This link joins elbow and wrist in a small factory arm, carries 28 N m from the tool load at its root and works in coolant mist. Along its axis from the elbow axis, it meets at 80 mm a reducer's 54 mm output disc (twelve M3 on 40 mm, screwed from the wrist end) and at 87 mm the flange of an 18 mm cable tube (three M3 on 25 mm); at 345 mm, 46 mm to either side, it holds the wrist's 62 mm reducer (eight M3 on 70 mm) and a 46 mm trunnion (six M3 on 56 mm), with a 6 mm stop pin 44 mm behind. The wrist between them is 78 mm wide and swings 89 mm back; a 40 mm motor lies crosswise at 202.5 mm, user sockets and air fittings stand on top between 142 and 230 mm, tool hoses cross at 279 mm, and all of it, side covers included, passes a 133 mm gap; 1,500 a year.

Motor and cables need a hollow link that opens at both sides, and the wrist needs a fork. A casting gives both in one piece: A356, gravity die cast round sand cores, then milled from four sides.

- The fork is 81 mm wide, 1.5 mm clear of the wrist on each side. Its root stands 97 mm behind the wrist axis, 8 mm clear of the swing.
- The outer walls are 4.5 to 5.4 mm. The prongs' floors are 8.5 mm and the fork's cross wall 12 mm, because the load bends the link there.
- The screws at the elbow end can be driven only from the wrist end. Their heads span 45.5 mm, so the cross wall has a 50 mm hole, which a push-in rubber plug then closes against the mist.
- The cover seats lie 50 mm to each side, which leaves 16.5 mm a side for a cover within the gap.
- A walled round passage, 17 mm across, takes the hoses across without opening the inside to mist. At that height the wrist swings back 76 mm, so it would strike any hose that crosses at 279 mm, 66 mm behind its axis. The passage therefore lies at 258 mm; its front edge is 78.5 mm behind the axis, 2.5 mm clear. It is round because only 21 mm lie between the wrist's swing and the fork's root, too few for a 24 mm oval. The same hole at 258 mm is asked of the designer of the side covers and the passage's gaskets. This is 21 mm off the brief's crossing, which can't be kept, so the lead engineer has to agree to the new place before the part is made.

CAD program (FreeCAD, mm):

```python
"""Forearm. J4 is the joint at its root, and J5 the wrist's."""

import math
import FreeCAD as App
import Part
from FreeCAD import Vector

FOREARM = 345
WALL = 5
COVER_WALL = 3
POST_D = 14
LEAD_IN = 0.5  # chamfer at each seat
PITCH = {3: 0.5, 4: 0.7, 5: 0.8, 6: 1, 8: 1.25}
CLEAR = {3: 3.4, 4: 4.5, 5: 5.5, 6: 6.6, 10: 11}
DRILL_POINT, REAM_STOCK = 140, 0.2
HOLE_UNDER = 0.02
WAYS = {"+X": (1, 0, 0), "-X": (-1, 0, 0), "+Y": (0, 1, 0), "-Y": (0, -1, 0), "+Z": (0, 0, 1), "-Z": (0, 0, -1)}
XY = App.Placement()
XZ = App.Placement(Vector(0, 0, 0), App.Rotation(Vector(1, 0, 0), 90))  # looks along -y
CENTRE = ((0, 0),)
FORE_ROOT, FORE_START, ROOT_R = 77.5, 84, 54
FORE_GAP, FORE_FLOOR, FORE_PAD, FORE_SEAT, FORK_X, FORK_WALL = 40.5, 49, 46, 50, 248, 12
FORE = ((FOREARM, 0, 52.5), (205, -1242.5, 1300), (FORE_START + 26, 29, 26), (FORE_START + 26, -29, 26), (205, 1242.5, 1300))
PORT_X, PORT_D = 258, 17  # passage for tool hoses, between the fork's root and the wrist's swing
DECK_X, DECK_Z, DECK_HALF = (142, 230), 59, 31  # pad for the user's sockets


def polar(r, degrees, about=(0, 0)):
    return about[0] + r * math.cos(math.radians(degrees)), about[1] + r * math.sin(math.radians(degrees))


def ring(d, count, start=0, about=(0, 0)):
    return tuple(polar(d / 2, start + 360 * k / count, about) for k in range(count))


def corners(a, b, about=(0, 0)):
    return tuple((about[0] + i * a, about[1] + j * b) for i, j in ((1, 1), (-1, 1), (-1, -1), (1, -1)))


def point(way, level, spot=(0, 0)):
    """A spot, given in the two axes across the way, at a level along it."""
    k = "XYZ".index(way[1])
    return Vector(*spot[:k], level, *spot[k:])


def facing(way, level, spot=(0, 0), turn=0):
    """A place whose z looks that way."""
    x = Vector(0, 1, 0) if way[1] == "X" else Vector(1, 0, 0)
    z = Vector(*WAYS[way])
    return App.Placement(point(way, level, spot), App.Rotation(x, z.cross(x), z, "ZXY") * App.Rotation(Vector(0, 0, 1), turn))


def girdle(circles, inset=0, height=0):
    """A band laid anticlockwise round circles (x, y, r); a negative r is a hollow."""
    circles = [(x, y, r - inset) for x, y, r in circles]
    pairs = list(zip(circles, circles[1:] + circles[:1]))
    normals = [math.degrees(math.atan2(b[1] - a[1], b[0] - a[0]) - math.acos((a[2] - b[2]) / math.hypot(b[0] - a[0], b[1] - a[1]))) for a, b in pairs]
    edges = []
    for k, (a, b) in enumerate(pairs):
        come, go = normals[k - 1], normals[k]
        swept = (go - come) % 360 if a[2] > 0 else -((come - go) % 360)
        edges.append(Part.Arc(*(Vector(*polar(a[2], come + swept * f, a), height) for f in (0, 0.5, 1))).toShape())
        edges.append(Part.LineSegment(Vector(*polar(a[2], go, a), height), Vector(*polar(b[2], go, b), height)).toShape())
    return Part.Wire(edges)


def slab(plane, circles, levels):
    """A drafted body on a girdle, through levels (height, inset)."""
    body = Part.makeLoft([girdle(circles, inset, height) for height, inset in levels], True, True)
    body.Placement = plane
    return body


def posts(way, start, end, spots, d):
    """Round bosses along an axis, from one level to another."""
    axis = "+" + way[1]
    boss = Part.makeCylinder(d / 2, abs(end - start))
    return [boss.transformed(facing(axis, min(start, end), spot, 17).toMatrix()) for spot in spots]


def webbed(plane, start, end, spots, d, outwards):
    """Bosses between two heights over a plane, each widening into the wall that lies at an angle from it."""
    return [slab(plane, ((*spot, d / 2), (*polar(1.2 * d, outward, spot), 0.8 * d)), ((start, 0), (end, 0))) for spot, outward in zip(spots, outwards)]


def block(x=(-500, 500), y=(-500, 500), z=(-500, 600)):
    return Part.makeBox(abs(x[1] - x[0]), abs(y[1] - y[0]), abs(z[1] - z[0]), Vector(min(x), min(y), min(z)))


def turned(profile):
    """A body about z through points (diameter, z)."""
    points = [Vector(d / 2, 0, z) for d, z in profile]
    return Part.Face(Part.makePolygon(points + points[:1])).revolve(Vector(0, 0, 0), Vector(0, 0, 1), 360)


def rounded(a, b, r, about=(0, 0)):
    """The circles of a rectangle with half sides a and b and corners of radius r."""
    return tuple((*spot, r) for spot in corners(a - r, b - r, about))


class Cut:
    """Like holes whose mouths lie at one level and look one way.
    kind: drill, tap, ream, pocket or seat (H7, with a lead-in)."""

    def __init__(self, kind, way, level, spots, d, depth):
        self.kind, self.way, self.level = kind, way, level
        self.spots, self.d, self.depth = spots, d, depth

    @property
    def floor(self):
        return self.level - self.depth * sum(WAYS[self.way])

    @property
    def drilled(self):
        """Diameter and depth of the drill that goes first."""
        if self.kind == "tap":
            return self.d - PITCH[self.d], self.depth + 2 * PITCH[self.d]
        return (round(self.d - REAM_STOCK, 1), self.depth + 1) if self.kind == "ream" else (self.d, self.depth)

    def places(self):
        return [facing(self.way, self.level, spot) for spot in self.spots]

    def solid(self):
        d, depth = self.d, self.depth
        mouth = [(0, 0.2), (d, 0.2)]
        if self.kind == "seat":
            mouth = [(0, 0.2), (d + 2 * LEAD_IN + 0.4, 0.2), (d, -LEAD_IN)]
        if self.kind in ("seat", "pocket"):
            return turned([*mouth, (d, -depth), (0, -depth)])
        drill, reach = self.drilled
        pilot = [(drill, -depth), (drill, -reach)] if drill < d else []
        return turned([*mouth, (d, -depth), *pilot, (0, -reach - drill / 2 / math.tan(math.radians(DRILL_POINT / 2)))])


def steps(way, level, spot, *bores):
    """Bores (kind, diameter, level of the floor), each in the floor of the one before."""
    levels = [level, *(bore[2] for bore in bores)]
    return [Cut(kind, way, mouth, (spot,), d, abs(floor - mouth)) for (kind, d, floor), mouth in zip(bores, levels)]


def machined(blank, cuts):
    piece = blank
    for cut in cuts:
        tool = cut.solid()
        piece = piece.cut([tool.transformed(place.toMatrix()) for place in cut.places()])
    return piece.removeSplitter()


def Bolts(pcd, count, m, start=0):
    return dict(pcd=pcd, count=count, m=m, start=start)


UNIT_17 = dict(thick=7, reach=13, out=54, out_bolts=Bolts(40, 12, 3))
UNIT_FLAT = dict(flange=78, bolts=Bolts(70, 8, 3), body=62)  # the belt runs between its screws' heads
J4_TUBE = (16, 18, 77)
J4_TUBE_BOLTS = Bolts(25, 3, 3, 90)
HTD3 = dict(pitch=3)
J5_STAGE = dict(belt=HTD3, small=40, large=34, length=396)
WRIST_TRUNNION = dict(flange=66, bolts=Bolts(56, 6, 3, 30), pilot=46)
J5_STOP = dict(r=44, pin=6)
TUBE_BUNDLE = 13.9
CLIP_M = 5
BRAID = 0.3
J4_TIED = TUBE_BUNDLE + 2 * BRAID


def spots(bolts, about=(0, 0)):
    return ring(bolts["pcd"], bolts["count"], bolts["start"], about)


def tapped(way, level, bolts, depth, about=(0, 0)):
    return Cut("tap", way, level, spots(bolts, about), bolts["m"], depth)


def drilled(way, level, bolts, depth, about=(0, 0)):
    return Cut("drill", way, level, spots(bolts, about), CLEAR[bolts["m"]], depth + 0.3)


def pitch_r(belt, teeth):
    return teeth * belt["pitch"] / (2 * math.pi)


def span(stage):
    """The distance between a stage's axes."""
    r1, r2 = pitch_r(stage["belt"], stage["small"]), pitch_r(stage["belt"], stage["large"])
    free = stage["length"] - math.pi * (r1 + r2)
    return (free + math.sqrt(free ** 2 - 8 * (r2 - r1) ** 2)) / 4


def stop_hole(stop, way, level, spot, depth):
    return Cut("ream", way, level, (spot,), stop["pin"] - HOLE_UNDER, depth)


def home_mark(way, level, spot, d=4, depth=4):
    """A notch that lines up with another across a joint at home."""
    return Cut("pocket", way, level, (spot,), d, depth)


J4_SEAT_X = 60
J4_OUT_X = J4_SEAT_X + UNIT_17["thick"] + UNIT_17["reach"]
ROOT_INNER, J5, J5_MOTOR, J5_MOTOR_Y = J4_OUT_X + 7, (FOREARM, 0), (FOREARM - span(J5_STAGE), 0), -38.5
ROOT_SEAT, ROOT_SEAT_Y = ((ROOT_INNER + 11, 24, 11), (ROOT_INNER + 11, -24, 11)), 25  # milled for the heads of the screws into J4
J5_SLOTS = corners(20, 33)
FORE_COVER_SPOTS = tuple((x, side * z) for x, z in ((104, 44.5), (218, 49.5), (344, 45)) for side in (1, -1))
FORE_WEBS = tuple(side * outward for outward in (110, 90, 90) for side in (1, -1))
DECK, DECK_T = rounded((DECK_X[1] - DECK_X[0]) / 2, DECK_HALF, 6, (sum(DECK_X) / 2, 0)), 8
PORT = ((PORT_X, 0),)
USER_SPOTS = ((200, -15), (200, 15))
USER_HOLE = 17
USER_PITCH = 20
J4_OUT_HOLES = drilled("-X", J4_OUT_X, UNIT_17["out_bolts"], 9)
J5_TAPS = tapped("-Y", -FORE_PAD, UNIT_FLAT["bolts"], 7, J5)
J5_POSTS = Cut("tap", "-Y", J5_MOTOR_Y, tuple((J5_MOTOR[0] + x, z) for x, z in J5_SLOTS), 4, 10)
J5_TRUNNION_TAPS = tapped("+Y", FORE_PAD, WRIST_TRUNNION["bolts"], 7, J5)
AIR_PORTS = Cut("tap", "+Z", DECK_Z, ((152, 0), (170, 0), (222, 0)), 5, DECK_T + 3)  # two air lines, and a port for purging the arm
NIPPLE_PAD, NIPPLE_SEAT = rounded(16, 7, 6, (161, 0)), DECK_Z - DECK_T - 1
FORE_CLIP = Cut("tap", "+Y", FORE_PAD, ((231, 13),), CLIP_M, 8)
FORE_POSTS = Cut("tap", "+Y", J4_TIED / 2, ((172, -37), (194, -37)), 4, 8)
J4_TUBE_TAPS = tapped("-X", J4_OUT_X, J4_TUBE_BOLTS, ROOT_INNER - J4_OUT_X + 1)
J5_PIN = stop_hole(J5_STOP, "+Y", FORE_FLOOR, (FOREARM - J5_STOP["r"], 0), FORE_FLOOR - FORE_GAP + 1)
DRIVER_WAY = 50  # through the fork's root, to the screws into J4
USER_TAPS = Cut("tap", "+Z", DECK_Z, tuple(c for spot in USER_SPOTS for c in corners(USER_PITCH / 2, USER_PITCH / 2, spot)), 3, DECK_T + 1.5)
ROOT_BORES = steps("-X", FORE_ROOT, (0, 0), ("seat", UNIT_17["out"], J4_OUT_X), ("seat", J4_TUBE[1], ROOT_INNER + 2))
J5_NEAR, J5_FAR = Cut("seat", "-Y", -FORE_PAD, (J5,), UNIT_FLAT["body"], 6), Cut("seat", "+Y", FORE_PAD, (J5,), WRIST_TRUNNION["pilot"], 6)
FOREARM_CUTS = [*ROOT_BORES, J5_NEAR, J5_FAR, J4_OUT_HOLES, J5_TAPS, J5_POSTS, J5_TRUNNION_TAPS, FORE_CLIP, AIR_PORTS, USER_TAPS, Cut("drill", "+Z", DECK_Z, USER_SPOTS, USER_HOLE, DECK_T + 1),
                FORE_POSTS, J4_TUBE_TAPS, J5_PIN, home_mark("-X", FORE_ROOT, (0, 0.5 - ROOT_R)),
                Cut("tap", "-Y", -FORE_SEAT, FORE_COVER_SPOTS, 4, 11), Cut("tap", "+Y", FORE_SEAT, FORE_COVER_SPOTS, 4, 11)]


def fork_gap():
    return slab(XY, rounded(100, FORE_GAP, 8, (FORK_X + 100, 0)), ((-80, 0), (80, 0)))


def forearm_skin():
    fore = posts("+X", FORE_ROOT, FORE_START + 26, CENTRE, 2 * ROOT_R)[0]
    fore = fore.cut([block(x=(FORE_START - 0.5, 200), y=(side * FORE_SEAT, side * 99)) for side in (1, -1)])
    fore = fore.fuse(slab(XZ, FORE, ((-FORE_SEAT, 0), (0, -0.9), (FORE_SEAT, 0)))).removeSplitter()
    fore = fore.fuse(slab(XY, DECK, ((DECK_Z - 5, -2), (DECK_Z, 0)))).removeSplitter()
    return fore.cut(fork_gap())


def forearm_room():
    room = slab(XZ, FORE, ((-FORE_SEAT - 1, WALL - 0.5), (FORE_SEAT + 1, WALL - 0.5)))
    room = room.cut(slab(XY, rounded(110, FORE_FLOOR, 12, (FORK_X - FORK_WALL + 110, 0)), ((-70, 0), (70, 0))))
    room = room.fuse(posts("+X", FORK_X - FORK_WALL - 1, FORK_X, CENTRE, DRIVER_WAY)).removeSplitter()
    # the wall that carries the J5 motor
    wall = block(x=(J5_MOTOR[0] - 38, FORK_X), y=(J5_MOTOR_Y + 1, J5_MOTOR_Y + 7))
    wall = wall.fuse(posts("+Y", J5_MOTOR_Y, J5_MOTOR_Y + 8, J5_POSTS.spots, POST_D)).removeSplitter()
    wall = wall.cut(slab(XZ, rounded(27, 23, 5, (J5_MOTOR[0] - 4, 0)), ((0, 0), (60, 0))))
    room = room.cut(wall)
    room = room.cut(slab(XY, DECK, ((DECK_Z - DECK_T, 1), (DECK_Z, 0))))
    room = room.cut(slab(XY, NIPPLE_PAD, ((NIPPLE_SEAT, 0), (DECK_Z, 0))))
    room = room.cut(posts("+Y", FORE_CLIP.floor - 4, FORE_CLIP.level, FORE_CLIP.spots, POST_D))
    for x, z in FORE_POSTS.spots:
        room = room.cut(slab(XZ, ((x, z, 5.5), (x, z - 22, 7)), ((-FORE_POSTS.level, 0), (13 - FORE_POSTS.level, 0))))
    room = room.fuse(posts("+Y", -FORE_PAD, -FORE_SEAT, (J5,), UNIT_FLAT["flange"] + 0.6) + posts("+Y", FORE_PAD, FORE_SEAT, (J5,), WRIST_TRUNNION["flange"] + 0.6)).removeSplitter()
    for side in (1, -1):
        room = room.cut(posts("+Y", side * FORE_GAP, side * 60, PORT, PORT_D + 2 * COVER_WALL))  # in the prongs only, clear of the driver's way
        room = room.cut(webbed(XZ, side * 34, side * 60, FORE_COVER_SPOTS, 10, FORE_WEBS))
    return room.removeSplitter()


def casting(skin, hollows, cuts):
    shell = skin
    for hollow in hollows:
        shell = shell.cut(hollow)
    return machined(shell.removeSplitter(), cuts)


milled = [*posts("+Y", -60, 60, PORT, PORT_D), slab(XZ, ROOT_SEAT, ((-ROOT_SEAT_Y, 0), (60, 0)))]

result = casting(forearm_skin(), [forearm_room(), *milled], FOREARM_CUTS)
Part.show(result)
```
